Each leg of a load-carrying exoskeleton hangs from a hinge behind the pelvis, and this part joins that hinge to two tubes that run out to the hip. Its datum is the hinge pin, a 12 × 60 mm shoulder screw lying fore and aft through a fixed lug 32 mm thick, with 1 mm bush flanges on both faces and a radius of 13. The leg swings 30° out and 8° in, and must then butt on a flat bracket 18 mm inboard of the pin. The tubes, 25 mm thick and 62 apart fore and aft, lie level with the pin. Their inner ends stand 24 to 54 mm outboard, depending on the width setting. A separate cap presses them down with four M6 screws, 13 mm fore and aft of centre, 62 and 81 outboard. One leg brings 800 N upward and 70 N m that twists the pair of tubes. Yearly need: 200.

The twist of 70 N m has to cross from the tubes to a single pin, so the pin end is a wide fork. It is 60 mm across with a 34.3 mm gap, which leaves cheeks of 12.85 mm, 47 mm apart between their middles. The worse loaded one sees 70 / 0.047 = 1.5 kN from the twist plus 400 N of the leg's load, about 12 MPa on the pin.

The other end is the lower half of a clamp, 15.5 mm high. Only the stretch from 54 to 89 mm outboard is filled by tube at every setting, so all four M6 threads sit there. Further in, a 31 mm wide pocket between the tubes takes out idle metal. The parting face lies 0.5 mm below the tubes' middle, so the cap closes on the tubes first. Toward the root the jaw's rims rise to about 9 mm above the tubes' middle, which stiffens the step into the fork.

Flats on the fork's tips butt on the bracket at 30° and 8°. It is milled from 7075 and anodised.

With only 0.3 mm of play, sharp edges at the fork's mouth could catch on the bush flanges, so the inner edges of both cheeks have a lead-in there. The tips slope, and end at most 16.85 mm inboard of the pin, so a cut that started at 17 mm, to suit the bracket's face at 18, would miss them. This one starts at 15.5 mm, and bevels the cheeks by 1.1 mm at the height of the pin, where the round flanges enter first. It runs out 6.6 mm above the pin; the edges higher up reach the flanges only when these are already in the gap.

The model, in build123d:

```python
"""Knuckle."""

import math
from functools import cache
from build123d import *

ABDUCTION_RANGE = (-8, 30)  # the inward stop lets the shoe come to the midline
HINGE_PLAY = 0.3
BUSH_FLANGE = 1
LEAD_IN = 0.5
FORK_LEAD = 1
LINK_L = 62
TUBE_D = 25
BRACKET_Y = (54, 62)
PIVOT_Y = 80
LUG_T = 32
LUG_R = 13
KNUCKLE_W, KNUCKLE_H, KNUCKLE_Y, WIDTH_TRAVEL = 60, 32, (24, 89), 15  # the pelvis is set 15 narrower or wider on each side
KNUCKLE_GRIP = (KNUCKLE_Y[0] + 2 * WIDTH_TRAVEL, KNUCKLE_Y[1])  # the length of the clamp that the tubes fill at every width
KNUCKLE_SCREWS = [(x, y) for x in (-13, 13) for y in (KNUCKLE_GRIP[0] + 8, KNUCKLE_GRIP[1] - 8)]
KNUCKLE_POCKET_W = 31
KNUCKLE_CORNER = 7
JAW_RISE, JAW_RAMP_END, JAW_FILLETS = 9, 50, (9, 20)  # the rims of the knuckle's jaw rise toward its root
CUT, CENTRE = Mode.SUBTRACT, [(0, 0)]
SIDE, END = Plane.XZ, Plane.YZ


def sin(degrees):
    return math.sin(math.radians(degrees))


def cos(degrees):
    return math.cos(math.radians(degrees))


def polar(radius, angle, x=0, y=0):
    return x + radius * cos(angle), y + radius * sin(angle)


def wrap(*circles):
    """The face inside a band laid anticlockwise round circles (x, y, r). r = 0 is a corner, r < 0 a hollow."""
    runs = []
    for (x0, y0, r0), (x1, y1, r1) in zip(circles, circles[1:] + circles[:1]):
        normal = math.degrees(math.atan2(y1 - y0, x1 - x0) - math.acos((r0 - r1) / math.hypot(x1 - x0, y1 - y0)))
        runs.append((polar(r0, normal, x0, y0), polar(r1, normal, x1, y1), normal))
    edges = []
    for (x, y, r), before, after in zip(circles, runs[-1:] + runs, runs):
        if r:
            turn = (after[2] - before[2]) % 360 - 360 * (r < 0)
            edges.append(Edge.make_three_point_arc(before[1], polar(r, before[2] + turn / 2, x, y), after[0]))
        edges.append(Edge.make_line(after[0], after[1]))
    return Face(Wire(edges))


def outline(*corners):
    """The face inside corners (x, y) or (x, y, radius), given anticlockwise."""
    circles = []
    for before, corner, after in zip(corners[-1:] + corners, corners, corners[1:] + corners[:1]):
        at, radius = Vector(corner[:2]), sum(corner[2:])
        a, b = (Vector(before[:2]) - at).normalized(), (Vector(after[:2]) - at).normalized()
        centre = at + (a + b) * (radius / abs(a.cross(b).Z)) if radius else at
        circles.append((centre.X, centre.Y, -math.copysign(radius, a.cross(b).Z)))
    return wrap(*circles)


def stop_face(height, angle, start, end):
    """Both ends of a flat that butts on a face, height away from the pin, after a swing of angle."""
    return [(height * cos(angle) - t * sin(angle), height * sin(angle) + t * cos(angle)) for t in (start, end)]


def rounds(d, z0, z1, at=CENTRE, plane=Plane.XY, mode=Mode.ADD):
    with Locations(*[plane.location * Pos(x, y, (z0 + z1) / 2) for x, y in at]):
        Cylinder(d / 2, abs(z1 - z0), mode=mode)


def holes(d, z0, z1, at=CENTRE, plane=Plane.XY):
    rounds(d, z0, z1, at, plane, CUT)


def lead_ins(d, z, way, at=CENTRE, plane=Plane.XY, size=LEAD_IN):
    """Chamfers the mouths, at z, of holes that run toward way (1 or -1)."""
    with Locations(*[plane.location * Pos(x, y, z + way * size / 2) for x, y in at]):
        Cone(*(d / 2 + size, d / 2)[::way], size, mode=CUT)


def slab(x, y, z, radius=0, plane=Plane.XY, mode=Mode.ADD):
    """A block between pairs of limits, with its corners rounded about the plane's normal. One number is a centred width."""
    x, y, z = [size if isinstance(size, tuple) else (-size / 2, size / 2) for size in (x, y, z)]
    face = outline(*[(u, v, radius) for u, v in ((min(x), min(y)), (max(x), min(y)), (max(x), max(y)), (min(x), max(y)))])
    layer(face, *z, plane, mode)


def layer(face, z0, z1, plane=Plane.XY, mode=Mode.ADD):
    extrude(face.moved(plane.offset(min(z0, z1)).location), abs(z1 - z0), dir=plane.z_dir, mode=mode)


def fork_lead_in(gap, mouth, way, z0, z1, plane=Plane.XY):
    """Chamfers both cheeks of a fork whose gap lies across X, and opens at Y = mouth toward way (1 or -1)."""
    half = [(gap / 2, mouth - way * FORK_LEAD), (gap / 2 + 2 * FORK_LEAD, mouth + way * FORK_LEAD)]
    layer(outline(*[*half, *[(-x, y) for x, y in half[::-1]]][::way]), z0, z1, plane, CUT)


KNUCKLE_GAP = LUG_T + 2 * BUSH_FLANGE + HINGE_PLAY
KNUCKLE_TUBES = [(x * LINK_L / 2, 0) for x in (-1, 1)]


def clamp_half(z0, z1, y0):
    """The blank of one jaw of the clamp for both cross tubes."""
    with BuildPart() as half:
        with BuildSketch(SIDE.offset(-KNUCKLE_Y[1])):
            SlotCenterToCenter(LINK_L, KNUCKLE_H)
            with Locations((0, (z0 + z1) / 2)):
                Rectangle(2 * LINK_L, abs(z1 - z0), mode=Mode.INTERSECT)
            with Locations(*KNUCKLE_TUBES):
                Circle(TUBE_D / 2, mode=CUT)
        extrude(amount=KNUCKLE_Y[1] - y0)
    return half.part


@cache
def make_knuckle():
    """X along the pin, Y outward, Z up. Its two flats butt on the bracket at the ends of abduction."""
    (step, mouth), half, floor, web = KNUCKLE_Y, KNUCKLE_H / 2, PIVOT_Y - BRACKET_Y[1], LUG_R + 3
    (a, b), (c, d) = stop_face(floor, ABDUCTION_RANGE[1], 3, (half - floor * sin(ABDUCTION_RANGE[1])) / cos(ABDUCTION_RANGE[1]))
    (e, f), (g, h) = stop_face(floor, -ABDUCTION_RANGE[0], 7, (half - floor * sin(-ABDUCTION_RANGE[0])) / cos(ABDUCTION_RANGE[0]))
    jaw = clamp_half(half, -half, step)
    with BuildPart() as knuckle:
        with BuildSketch(END):
            add(outline((-g, -h), (web, -half), (web, half), (-c, d), (-a, b), (1.5 - floor, 3), (-e, -f)))
        extrude(amount=KNUCKLE_W / 2, both=True)
        with BuildSketch(SIDE.offset(-step)):
            SlotCenterToCenter(LINK_L, KNUCKLE_H)
        extrude(amount=step - web)
        add(jaw)
        ramp = [(step, JAW_RISE, JAW_FILLETS[0]), (JAW_RAMP_END, -0.5, JAW_FILLETS[1])]
        layer(outline((step, KNUCKLE_H), *ramp, (mouth, -0.5), (mouth, KNUCKLE_H)), -LINK_L, LINK_L, END, CUT)
        slab(KNUCKLE_POCKET_W, (step, KNUCKLE_GRIP[0]), KNUCKLE_H, KNUCKLE_CORNER, mode=CUT)
        slab(KNUCKLE_GAP, (-2 * floor, web), KNUCKLE_H, 4.5, mode=CUT)
        fork_lead_in(KNUCKLE_GAP, 1.5 - floor, -1, -half, half)  # the tips end short of the bracket
        holes(6, -half, 0, KNUCKLE_SCREWS)
        holes(12, -KNUCKLE_W / 2, KNUCKLE_W / 2, plane=END)  # ISO 7379 shoulder screw 12 x 60
        lead_ins(12, -KNUCKLE_W / 2, 1, plane=END)
    return knuckle.part


result = make_knuckle()
```
